- Upper arm of a heavy robot, between shoulder and elbow. Axes parallel, 1,150 mm apart.
- Datum: shoulder axis and the end face of the shoulder gear unit; "out" is away from the robot's column.
- Shoulder unit: 270 mm spigot, sixteen M16 on a 230 mm circle.
- Elbow unit: 216 mm spigot, twelve M16 on a 180 mm circle, face 25 mm further out.
- Both units sit on the column's side, so screws go in from outside.
- A balancing cylinder's 40 mm pin: 214 mm behind and 19 mm above the shoulder axis. Its 40 mm wide eye is centred 21 mm out. Pull up to 65 kN. The pin must come out with the arm in place.
- End stops: lugs 230 mm from the shoulder axis (200 kN) and 200 mm below the elbow.
- Shoulder torque: 16 kN m at peak.
- 1,500 a year.

Stiffness decides here, so the arm is a hollow box in ductile iron, sand cast with one core and 16 mm walls. It is about 400 mm wide near the shoulder, where the moment is greatest, and 252 mm at the waist. There the peak torque makes at most about 30 MPa.

Both gear faces look the same way, so they are machined in one set-up and the axes stay parallel. The outer side is open at both ends to let in screws and key. All the screw heads sit at one depth, on 63 mm of iron at the shoulder and 38 mm at the elbow. Sixteen M16 at about 130 kN hold 36 kN m by friction at the shoulder.

A cored ear behind the shoulder takes the cylinder's pin. A 56 mm passage leads to it from outside, so the pin is drawn without unbolting the arm.

The stop lugs are cast on, and a thick pad backs the shoulder one for its 200 kN.

The part in CadQuery (millimetres):

```python
"""Link arm, upright: x points forward, z up from the shoulder axis (A2) to the elbow (A3). Out is -y; the shoulder unit's end face lies at y = -215."""

from math import atan2, cos, degrees, hypot, radians, sin, tan
import cadquery as cq

LINK_L = 1150
STOCK, DRAFT = 3, 2  # machining stock and draft of the castings
EDGE_BREAK = 0.5
PITCH = {10: 1.5}
CLEAR = {16: 17.5}
TOOLING_D = 7  # holes by which a casting is screwed to its fixture
NOTCH_D = 6
A2_SEAT_Y = -150
A2_STOP_R = 226
A2_LUG = -58
A2_GAUGE_R, A2_LUG_Y, A3_GAUGE_R, A3_LUG_Y = 238, -162, 212, -184  # the notches are in the ends of the link arm's stop lugs
A2_LUG_R, A2_LUG_SIZE, A3_LUG_SIZE = 230, (56, 42), (40, 44)
LINK_INNER, LINK_PARTING, LINK_OUTER, LINK_TAPER, LINK_FACET, LINK_WALL = -262, -360, -432, 1.4, 42, 16
LINK_WAIST = [(199, 90), (172, 290), (147, 450), (131, 600), (126, 750), (131, 900), (146, 1030)]  # half width, height above A2
SHOULDER_END_R, ELBOW_END_R, SHOULDER_HUB_R, ELBOW_HUB_R, LINK_FLOOR = 190, 165, 162, 128, -280
ROD_PIN_R, ROD_PIN_ANGLE, EAR_R = 215, 175, 57
LINK_SCOOP = [(-215, -70), (-140, -5), (-70, 62), (25, 92), (120, 70), (172, 10), (165, -76)]
SCOOP_LIP, ELBOW_HOLE_R, PILOT = (200, -96), 120, 6
A3_SEAT_Y = -175
A3_STOP_R = 200
REDUCER_L = 130
A2_BACK, A2_CARRIER, A2_OUT_PCD, A2_OUT_COUNT = 65, 270, 230, 16
A3_BACK, A3_CARRIER, A3_OUT_PCD, A3_OUT_COUNT = 65, 216, 180, 12
BALANCER_Y = -236
ROD_PIN_D = 40
ROD_EYE_W = 40
WAYS = {"+Y": (0, 1, 0), "-Y": (0, -1, 0)}
MIDDLE = ((0, 0),)


def on(way, x=0, y=0, z=0):
    """The face through a point that looks that way."""
    return cq.Plane((x, y, z), (1, 0, 0), WAYS[way])


def offset(face, by):
    return cq.Plane(face.origin + face.zDir * by, face.xDir, face.zDir)


def polar(r, angle, x=0, y=0):
    return x + r * cos(radians(angle)), y + r * sin(radians(angle))


def ring(pcd, count):
    """A bolt circle; it straddles the x axis."""
    return [polar(pcd / 2, 180 / count + 360 * k / count) for k in range(count)]


def drilled(face, d, depth, spots=MIDDLE):
    return cq.Workplane(face).pushPoints(spots).circle(d / 2).extrude(-depth)


def faced(face, d):
    """A flat round seat, from which the stock is milled."""
    return drilled(offset(face, STOCK + 1), d, STOCK + 1)


def bored(face, d, depth, lead=EDGE_BREAK):
    """An H7 seat with a lead-in"""
    cone = cq.Solid.makeCone(d / 2 + lead, d / 2 - 0.5, lead + 0.5, face.origin, face.zDir * -1)
    return drilled(face, d, depth).union(cone)


def tapped(face, thread, depth):
    pitch = PITCH[thread]
    return drilled(face, thread, depth).union(drilled(face, thread - pitch, depth + 2 * pitch))


def notched(face):
    """A 90 degree cone for the feeler pin of a gauge cartridge"""
    return bored(face, 2, NOTCH_D / 2, NOTCH_D / 2 - 1)


def boss(face, r, height):
    """A cast boss that has radius r at the face and grows by the draft behind it."""
    return cq.Solid.makeCone(r, r + height * tan(radians(DRAFT)), height, face.origin, face.zDir * -1)


def pad(face, size, height, corner=8, turned=0):
    """A cast pad that has this size at the face and grows by the draft behind it."""
    grow = height * tan(radians(DRAFT))
    outline = cq.Sketch().rect(size[0] + 2 * grow, size[1] + 2 * grow, turned).vertices().fillet(corner + grow)
    return cq.Workplane(offset(face, -height)).placeSketch(outline).extrude(height, taper=DRAFT)


A2_GAUGE_AT = polar(A2_GAUGE_R, A2_LUG)
A2_OUT_Y = A2_SEAT_Y + A2_BACK - REDUCER_L
A3_OUT_Y = A3_SEAT_Y + A3_BACK - REDUCER_L
ROD_PIN_AT = polar(ROD_PIN_R, ROD_PIN_ANGLE)
EAR_INNER, EAR_FLOOR, EAR_OUTER, PIN_WAY_D = BALANCER_Y - ROD_EYE_W / 2 - 0.5, -324, -424, 62  # the rod pin is drawn from outside
ROD_PIN_FACE = on("+Y", ROD_PIN_AT[0], EAR_INNER, ROD_PIN_AT[1])
PIN_WAY = on("-Y", ROD_PIN_AT[0], EAR_OUTER, ROD_PIN_AT[1])
LINK_CLAMPS = [on("-Y", 0, LINK_FLOOR - 4, z) for z in (45, LINK_L - 132)]
LINK_HOSE_CLAMPS = [on("-Y", x, LINK_OUTER - 30, z) for x, z in ((135, 260), (85, 820))]
LINK_EYES = [(0, LINK_L + ELBOW_END_R + 12), polar(A2_STOP_R - 26, A2_LUG - 9)]
A2_LUG_AT = polar(A2_LUG_R, A2_LUG)
A2_LUG_END = on("+Y", A2_LUG_AT[0], A2_LUG_Y, A2_LUG_AT[1])
A3_LUG_END = on("+Y", 0, A3_LUG_Y, LINK_L - A3_STOP_R)
HUB_CAST_Y = A2_OUT_Y + PILOT + STOCK
SHOULDER_RING = ring(A2_OUT_PCD, A2_OUT_COUNT)
ELBOW_RING = ring(A3_OUT_PCD, A3_OUT_COUNT)
LINK_CUTS = {
    "shoulder face": faced(on("+Y", y=A2_OUT_Y + PILOT), 2 * SHOULDER_HUB_R + 6),
    "shoulder seat": bored(on("+Y", y=A2_OUT_Y + PILOT), A2_CARRIER, PILOT),
    "shoulder holes": drilled(on("+Y", y=A2_OUT_Y), CLEAR[16], A2_OUT_Y - LINK_FLOOR + 4, SHOULDER_RING),
    "elbow face": faced(on("+Y", 0, A3_OUT_Y + PILOT, LINK_L), 2 * ELBOW_HUB_R + 6),
    "elbow seat": bored(on("+Y", 0, A3_OUT_Y + PILOT, LINK_L), A3_CARRIER, PILOT),
    "elbow holes": drilled(on("+Y", 0, A3_OUT_Y, LINK_L), CLEAR[16], A3_OUT_Y - LINK_FLOOR + 4, ELBOW_RING),
    "A2 lug end": faced(A2_LUG_END, 72),
    "A3 lug end": faced(A3_LUG_END, 62),
    "ear face": drilled(offset(ROD_PIN_FACE, STOCK), 84, STOCK),
    "rod pin seat": bored(ROD_PIN_FACE, ROD_PIN_D, EAR_INNER - EAR_FLOOR + 3),
    "cap seat": drilled(offset(PIN_WAY, STOCK), PIN_WAY_D, STOCK + 7.5),
    "pin head seat": drilled(offset(PIN_WAY, EAR_OUTER - EAR_FLOOR + STOCK), 52, STOCK),
    "shoulder bolt seats": drilled(on("-Y", y=LINK_FLOOR - 1), 28, 3, SHOULDER_RING),
    "elbow bolt seats": drilled(on("-Y", 0, LINK_FLOOR - 1, LINK_L), 28, 3, ELBOW_RING),
}
LINK_TOOLING = {
    "eye 0": drilled(on("+Y", LINK_EYES[0][0], LINK_PARTING + 12, LINK_EYES[0][1]), TOOLING_D, 26),
    "eye 1": drilled(on("+Y", LINK_EYES[1][0], HUB_CAST_Y, LINK_EYES[1][1]), TOOLING_D, HUB_CAST_Y - LINK_FLOOR + 2),
}
LINK_HOLES = {
    **{f"clamp thread {k}": tapped(face, 10, 13) for k, face in enumerate(LINK_CLAMPS + LINK_HOSE_CLAMPS)},
    "A2 notch": notched(on("+Y", A2_GAUGE_AT[0], A2_LUG_Y, A2_GAUGE_AT[1])),
    "A3 notch": notched(on("+Y", 0, A3_LUG_Y, LINK_L - A3_GAUGE_R)),
}


def link_section(by, face):
    """The link arm's side outline, moved in by so much."""
    low, high = SHOULDER_END_R - by, ELBOW_END_R - by
    points = [polar(low, -8), *((w - by, z) for w, z in LINK_WAIST), polar(high, -8, 0, LINK_L)]
    lean_x, lean_z = sin(radians(8)), cos(radians(8))
    return (
        cq.Workplane(face)
        .spline(points, tangents=[(lean_x, lean_z)] * 2)
        .threePointArc((0, LINK_L + high), polar(high, 188, 0, LINK_L))
        .spline([(-x, z) for x, z in points], tangents=[(-lean_x, lean_z)] * 2)
        .moveTo(*polar(low, -8))
        .threePointArc((0, -low), polar(low, 188))
        .wire()
        .val()
    )


def link_shell(wall):
    """One solid from two halves that meet at the parting."""
    outer = cq.Plane((0, LINK_OUTER + wall, 0), (1, 0, 0), (0, -cos(radians(LINK_TAPER)), sin(radians(LINK_TAPER))))
    parting = link_section(wall, on("-Y", y=LINK_PARTING))
    inner_end = link_section(LINK_FACET + 0.6 * wall, on("-Y", y=LINK_FLOOR if wall else LINK_INNER))
    outer_end = link_section(wall + 4, outer)
    inner_half = cq.Workplane(obj=cq.Solid.makeLoft([parting, inner_end], True)).faces(">Y").edges().fillet(24 - wall)
    outer_half = cq.Workplane(obj=cq.Solid.makeLoft([parting, outer_end], True)).faces("<Y").edges().fillet(24 - wall)
    faces = inner_half.faces("not <Y").vals() + outer_half.faces("not >Y").vals()
    return cq.Workplane(obj=cq.Solid.makeSolid(cq.Shell.makeShell(faces)))


def ear_slot(width):
    """The ear's outline at the parting, from the rod pin into the arm."""
    return (
        cq.Workplane(on("-Y", y=LINK_PARTING))
        .pushPoints([(ROD_PIN_AT[0] + 45, ROD_PIN_AT[1] + 60)])
        .slot2D(2 * hypot(45, 60) + width, width, degrees(atan2(60, 45)))
    )


def link_skin():
    ear = (
        ear_slot(2 * EAR_R + 2)
        .extrude(LINK_PARTING - EAR_OUTER, taper=DRAFT)
        .faces("<Y")
        .edges()
        .fillet(18)
        .union(boss(offset(ROD_PIN_FACE, -2.5), EAR_R - 3, EAR_INNER - 2.5 - LINK_PARTING))
        .union(boss(offset(ROD_PIN_FACE, STOCK), ROD_PIN_D, 8))
        .union(ear_slot(2 * EAR_R + 2).extrude(-50, taper=12))
    )
    x, z = polar(A2_LUG_R - 40, A2_LUG)
    skin = (
        link_shell(0)
        .union(ear)
        .union(boss(on("+Y", y=HUB_CAST_Y), SHOULDER_HUB_R, 120))
        .union(boss(on("+Y", 0, A3_OUT_Y + PILOT + STOCK, LINK_L), ELBOW_HUB_R, 70))
        .union(pad(offset(A2_LUG_END, STOCK), A2_LUG_SIZE, A2_LUG_Y + STOCK - LINK_FLOOR, 8, -A2_LUG))
        .union(pad(on("+Y", x, HUB_CAST_Y, z), (130, 80), HUB_CAST_Y - LINK_FLOOR, 36, -A2_LUG))  # it backs the lug up to 10 from the buffers, for 200 kN
        .union(pad(offset(A3_LUG_END, STOCK), A3_LUG_SIZE, A3_LUG_Y + STOCK - LINK_INNER + 6))
    )
    for way in ("+Y", "-Y"):
        skin = skin.union(pad(offset(on(way, 0, LINK_PARTING, LINK_EYES[0][1] - 14), 12), (50, 56), 12, 24))
    for face in LINK_HOSE_CLAMPS:
        skin = skin.union(boss(face, 20, 60))
    return skin


def link_scoop(y):
    """The scoop at the shoulder, from this depth out through the outer wall."""
    return (
        cq.Workplane(on("-Y", y=y))
        .spline(LINK_SCOOP)
        .lineTo(*SCOOP_LIP)
        .lineTo(SCOOP_LIP[0], -250)
        .lineTo(LINK_SCOOP[0][0], -250)
        .close()
        .extrude(y - LINK_OUTER + 12)
    )


def link_room():
    floor = on("-Y", y=LINK_FLOOR)
    depth = LINK_FLOOR - LINK_OUTER + 12
    front_wall = (
        cq.Workplane(floor)
        .polyline([(100, -39), LINK_SCOOP[-1], SCOOP_LIP, (SCOOP_LIP[0], 120), (100, 120)])
        .close()
        .extrude(depth)
    )
    shoulder_opening = (
        link_scoop(LINK_FLOOR)
        .cut(front_wall)  # the sloping front wall stays whole
        .union(cq.Workplane(floor).circle(A2_OUT_PCD / 2 + 17).extrude(depth))  # room for the key
    )
    elbow_opening = (
        cq.Workplane(floor)
        .moveTo(0, LINK_L - 100)
        .rect(116, 104)
        .extrude(depth)
        .edges("|Y")
        .fillet(28)
        .union(cq.Workplane(floor).moveTo(0, LINK_L).circle(ELBOW_HOLE_R).extrude(depth))
    )
    room = (
        link_shell(LINK_WALL)
        .union(link_scoop(LINK_PARTING - LINK_WALL))
        .union(shoulder_opening)
        .union(elbow_opening)
        .union(ear_slot(2 * EAR_R - 3 * LINK_WALL).extrude(34, both=True))  # the ear is cored from the inside
        .union(drilled(offset(PIN_WAY, 20), PIN_WAY_D - 2 * STOCK, 60))
    )
    for face in LINK_CLAMPS:
        room = room.cut(cq.Workplane(obj=boss(face, 20, 8)))
    return room


link = link_skin().cut(link_room())
for tool in {**LINK_TOOLING, **LINK_CUTS, **LINK_HOLES}.values():
    link = link.cut(tool)

result = link
```
